- Holds a rubber mounting cap down on the cover of a robotic mower and seals it there. The cap carries one corner of the floating outer shell.
- Datum: the cap's axis and the cover's flat face.
- The cap has a flange 32 mm across and 5 mm thick on that face. Above it the cap's wall is 28 mm across.
- The flange should be squeezed by about a tenth.
- The cover has two bosses for 2.9 mm screws, 21 mm either side of the axis.
- A 30 mm washer on the shell rides 9 mm above the face and wanders 6 mm sideways.
- A lifted shell pulls the cap up with about 30 N (estimate) before hard stops take over.
- Wet, with clippings.
- 80,000 a year.

The squeeze decides the section. A recess 32.3 mm across and 4.5 mm deep closes on the 5 mm flange, so the ring bottoms on the cover at exactly a tenth of squeeze, however hard the screws are driven.

Above the recess a 1.7 mm lip reaches in to a 28.4 mm bore and holds the flange against the 30 N pull. The total height is 6.2 mm, which leaves 2.8 mm under the wandering washer.

Two ears, 3.6 mm thick, reach the screws. Only two points pull the ring down, so it must not bow between them; glass-filled nylon is stiff enough and stands the wet. At 80,000 a year it is a straight-pull moulding, with no slides. The outside has 1 degree of draft and the recess 0.6; the bore and the screw holes, only 1.7 and 3.6 mm long, are straight.

The model, in CadQuery:

```python
"""Clamp ring. Squeezes a rubber cap's flange by a tenth."""

import cadquery as cq

DRAFT = 1
CAP_OD = 28
CAP_FLANGE = (32, 5)
CLAMP_RING = (36, 6.2)
CLAMP_EAR = 21
CLAMP_EAR_T = 3.6


def peg(d, height, draft=0.6):
    """A round boss or hole, d across at its foot, that narrows upward by its draft."""
    return cq.Workplane("XY").circle(d / 2).extrude(height, taper=draft)


(outside, height), (flange, t) = CLAMP_RING, CAP_FLANGE
ears = cq.Workplane("XY").slot2D(2 * CLAMP_EAR + 7.6, 7.6).extrude(CLAMP_EAR_T, taper=DRAFT)
holes = (
    cq.Workplane("XY")
    .pushPoints([(-CLAMP_EAR, 0), (CLAMP_EAR, 0)])
    .circle(1.6)
    .extrude(2 * height, both=True)
)
ring = (
    ears.union(peg(outside, height, DRAFT))
    .cut(peg(flange + 0.3, 0.9 * t))
    .cut(peg(CAP_OD + 0.4, height + 1, 0))
    .cut(holes)
)

result = ring
```
